At the stern of an underwater vehicle a 7.5 mm tether must be anchored so that a 500 N pull from outside never reaches its seal. The part hangs under a cross bar 30 mm wide whose rear edge is the end of the frame. Seen from the bow, the bar has M5 threads 34 mm left of the tether and 2 mm aft of its middle, and 27 mm right, 8 mm ahead and 8 mm aft. A separate cap closes on the tether from below with two M4 screws 28 mm apart, 400 N each. The tether may be bent to 30 mm radius where it lies still and 40 mm where it works, and it may leave up to 75° upward or sideways. Thruster jets pass below, so stay within 35 mm under the bar and 65 mm behind the frame. Fifty a year, for salt water.

A clamp alone is not enough: at a wet friction of 0.2 on both faces, 800 N of screw force holds 320 N. One full turn round a drum multiplies that by e^(0.2 × 2π) = 3.5, to about 1,100 N.

The drum carries the tether's middle line at 34 mm radius in a helical groove that climbs 12 mm, so the tether leaves above the place where it came in. The exit is a bell mouth with a 45 mm surface radius, flared 75°. It is cut off flat below to stay clear of the jets, 28 mm under the bar.

In the clamp the groove is 8.9 mm wide with four ribs at 6.9 mm, which bite into the jacket. The M4 inserts sit on either side.

A helix, a trumpet and a clamp in one piece would need a complicated mould. At fifty a year I print it in PA12 and tumble it smooth where the tether rubs.

The model, in FreeCAD:

```python
"""Tether thimble. Screwed under the stern bar, above the jets. The tether is clamped, goes once round the drum and leaves by a bell mouth,
which bends it no tighter than six diameters upward or sideways; below, the flat cut ends the flare at about 41°, in an edge of only 1.5 mm radius. At a wet friction of 0.2 two screws of 400 N hold 320 N, and the turn makes that 1100 N.
The origin is on the drum's axis, level with the tether where it comes in; seen from the bow x points right, y aft and z up.
The tether comes in at x = 34; the bar's underside is z = 22 and its middle y = -21"""

import math
import FreeCAD as App
import Part
from FreeCAD import Vector

SIDES = (-1, 1)  # left and right; front and rear
CLEAR = {2: 2.4, 2.5: 2.9, 3: 3.4, 4: 4.5, 5: 5.5, 6: 6.6, 10: 10.2, 12: 12.2}
LENGTH = 520
BAR_W = 30
BAR_SCREWS_Y = (-8, 8)
BAR_Y = (LENGTH - BAR_W) / 2
TETHER = 7.5
THIMBLE_R, THIMBLE_PITCH, THIMBLE_RIM, THIMBLE_Z, THIMBLE_Y = 34, 12, 0.5, (-6, 22), 266  # radius and rise of the tether's middle line
THIMBLE_SCREWS = [(0, BAR_Y + 2 - THIMBLE_Y), *[(THIMBLE_R + 27, BAR_Y + y - THIMBLE_Y) for y in BAR_SCREWS_Y]]
THIMBLE_SEAT = 3
BELL_R, BELL_FLARE, BELL_AT, BELL_NECK, BELL_RIM = 6 * TETHER, 75, 6, 13, 2.5  # the bell mouth: bend radius, degrees, start, outer radius, radius of the rim
GRIP_W = 40
GRIP_Y = (-26, 3)
GRIP_GAP = 1
GROOVE_D, RIB_D, RIB_W, GRIP_RIBS = TETHER + 1, TETHER - 0.6, 4, (-21, -15, -9, -3)
GRIP_SCREWS = [(THIMBLE_R + sx * 14, -10) for sx in SIDES]
Y_DIR = Vector(0, 1, 0)


def outline(points):
    """A face through (x, y) corners; (x, y, r) is reached by an arc, clockwise if r is positive."""
    edges = []
    for a, b in zip(points, points[1:] + points[:1]):
        start, end = Vector(*a[:2]), Vector(*b[:2])
        if len(b) == 3:
            r, chord = b[2], end - start
            sagitta = math.copysign(abs(r) - math.sqrt(r**2 - (chord.Length / 2) ** 2), r)
            middle = (start + end) * 0.5 + Vector(-chord.y, chord.x, 0) * (sagitta / chord.Length)
            edges.append(Part.Arc(start, middle, end).toShape())
        else:
            edges.append(Part.LineSegment(start, end).toShape())
    return Part.Face(Part.Wire(edges))


def rounded(points):
    """A face through (x, y, corner radius) corners."""
    corners = []
    for a, (x, y, r), b in zip(points[-1:] + points[:-1], points, points[1:] + points[:1]):
        if not r:
            corners.append((x, y))
            continue
        corner = Vector(x, y, 0)
        to_a = (Vector(*a[:2]) - corner).normalize()
        to_b = (Vector(*b[:2]) - corner).normalize()
        reach = r / math.tan(to_a.getAngle(to_b) / 2)
        start, end = corner + to_a * reach, corner + to_b * reach
        corners += [(start.x, start.y), (end.x, end.y, math.copysign(r, to_a.cross(to_b).z))]
    return outline(corners)


def rod(d, z0, z1, at=((0, 0),)):
    """Cylinders along z, from z0 to z1."""
    return [Part.makeCylinder(d / 2, z1 - z0, Vector(x, y, z0)) for x, y in at]


def grip_groove():
    """The tether's room in the clamp, less the ribs that bite into its jacket."""
    start, end = GRIP_Y[0] - 12, GRIP_Y[1] + 1
    groove = Part.makeCylinder((GROOVE_D + 0.4) / 2, end - start, Vector(THIMBLE_R, start, 0), Y_DIR)
    for y in GRIP_RIBS:
        base = Vector(THIMBLE_R, y - RIB_W / 2, 0)
        rib = Part.makeCylinder((GROOVE_D + 1) / 2, RIB_W, base, Y_DIR)
        groove = groove.cut(rib.cut(Part.makeCylinder(RIB_D / 2, RIB_W, base, Y_DIR)))
    return groove.removeSplitter()


def grip_sketch(play=0):
    half, (start, end) = GRIP_W / 2 + play, GRIP_Y
    return rounded([(THIMBLE_R + sx * half, y, 3) for sx, y in ((-1, start - play), (1, start - play), (1, end + play), (-1, end + play))])


(low, top), (lug, front), flare, throat = THIMBLE_Z, THIMBLE_SCREWS[1], math.radians(BELL_FLARE), GROOVE_D / 2 + 0.2
lip, back = ((throat + BELL_R - r * math.cos(flare), BELL_AT + r * math.sin(flare)) for r in (BELL_R, BELL_R - 2 * BELL_RIM))
on_exit = Vector(THIMBLE_R, 0, THIMBLE_PITCH)
bell = outline([(throat, BELL_AT), (*lip, BELL_R), (*back, BELL_RIM + 0.01), (BELL_NECK, BELL_AT + 10, -32), (BELL_NECK, BELL_AT - 2), (throat, BELL_AT - 2)])
mouth = outline([(0, -1), (throat, -1), (throat, BELL_AT), (*lip, BELL_R), (0, lip[1])])
jaw = rounded([(10, GRIP_Y[0], 0), (lug - 9, GRIP_Y[0], 2), (lug - 9, front - 7, 3), (lug + 8, front - 7, 6), (lug + 8, 2, 12), (THIMBLE_R + 6, 24, 0), (10, 24, 0)])

path = Part.makeHelix(THIMBLE_PITCH, THIMBLE_PITCH, THIMBLE_R)
section = Part.Wire(Part.Circle(Vector(THIMBLE_R, 0, 0), Vector(0, -1, 0), GROOVE_D / 2).toShape())
turn = path.makePipeShell([section], True, True)

fairlead = bell.translated(on_exit).revolve(on_exit, Y_DIR, 360)
fairlead = fairlead.cut(Part.makeBox(120, 80, 60, Vector(THIMBLE_R - 60, -10, low - 60)))
underside = min(fairlead.Faces, key=lambda f: f.CenterOfMass.z)
fairlead = fairlead.makeFillet(1.5, underside.Edges)

part = rod(2 * (THIMBLE_R + THIMBLE_RIM), low, top)[0]
part = part.fuse(jaw.translated(Vector(0, 0, GRIP_GAP / 2)).extrude(Vector(0, 0, top - GRIP_GAP / 2))).removeSplitter()
part = part.cut(mouth.translated(on_exit).revolve(on_exit, Y_DIR, 360))
part = part.fuse(fairlead).removeSplitter()
part = part.cut(turn).cut(grip_groove())
part = part.cut(grip_sketch(0.5).translated(Vector(0, 0, GRIP_GAP / 2)).extrude(Vector(0, 0, 2 * low)))
part = part.cut(rod(30, low, top, [(-6, 6)]))
part = part.cut(rod(CLEAR[5], low, top, THIMBLE_SCREWS))
part = part.cut(rod(10.6, low, THIMBLE_SEAT, THIMBLE_SCREWS))
part = part.cut(rod(5, 0, 10.5, GRIP_SCREWS))  # M4 inserts

result = part.removeSplitter()
Part.show(result)
```
